- Job: one of eight members that carry a tethered rotorcraft's body on the middle ring of its landing cage.
- Datum: the craft's centre line, and the ground under its feet.
- Below: a ring of 25.4 mm tube in S235, centre line at radius 530 and height 230.
- Above: the flat underside of an S235 flange at height 444.1. The member's axis must meet it at radius 358; the flange ends at radius 375.
- Screw heads 10 mm across may stand under the flange, 24 mm to either side of the axis.
- Load: a landing on one corner pushes up to 2.6 kN vertically into the ring at one member.
- Outdoors, in all weathers. 24 a year.

The axis climbs 214 mm while it leans in by 172 mm, so it stands at 51° and is 275 mm long between ring centre and flange. The corner landing gives 2,600 / sin 51° = 3.3 kN along it.

I use S235 tube, 22.2 × 1.2 mm, because it welds directly to ring and flange. Its 79 mm² sees 42 MPa, so strength doesn't set the wall; a thinner one would be hard to weld without burning through. The tube is narrow enough to leave about 8 mm to the screw heads beside it. Bare S235 rusts outdoors, so the strut is painted with the rest of the cage after welding.

It is sawn from stock. The foot is coped to 12.8 mm radius, which sits round the ring with 0.12 mm for the weld. The top has a single mitre that lies flat under the flange. That cut is about 28.5 mm long in the radial direction, so it ends at radius 372, just inside the flange's edge.

The part in CadQuery (millimetres):

```python
"""Upper strut. The origin is on the ring's centre line; x runs up the strut's axis to the flange, and z is level, along the ring."""

import math
import cadquery as cq

MID_RING = (530, 230)
MID_TUBE = (25.4, 1.2)
STRUT_TUBE = (22.225, 1.2)
WELD_GAP = 0.12
STRUT_TOP_R = 358
CAGE_FLANGE_T = 2.66
FUNNEL_T = 1.21
FLOOR_Z = 448
CAGE_TOP = FLOOR_Z - FUNNEL_T - CAGE_FLANGE_T


def sin(degrees):
    return math.sin(math.radians(degrees))


def cos(degrees):
    return math.cos(math.radians(degrees))


def slope(a, b):
    return math.degrees(math.atan2(b[1] - a[1], b[0] - a[0]))


def fishmouth(tube, mate):
    """How far from the mate's axis a coped tube ends, and the radius of its cope."""
    r = mate[0] / 2 + WELD_GAP
    return round(math.sqrt(r * r - (tube[0] / 2 - tube[1] / 2) ** 2), 1), r


tube = STRUT_TUBE
ring = MID_RING
top_r = STRUT_TOP_R

top, (start, cope) = (top_r, CAGE_TOP), fishmouth(tube, MID_TUBE)
length, rise = math.dist(ring, top), slope(ring, top)

flange_plane = cq.Plane(origin=(length, 0, 0), xDir=(0, 0, 1), normal=(sin(rise), cos(rise), 0))
above_flange = cq.Workplane(flange_plane).rect(80, 80).extrude(40)

strut = (
    cq.Workplane("YZ", origin=(start, 0, 0))
    .circle(tube[0] / 2)
    .circle(tube[0] / 2 - tube[1])
    .extrude(length + 20)
    .cut(cq.Workplane("XY").circle(cope).extrude(20, both=True))
    .cut(above_flange)
)

result = strut
```
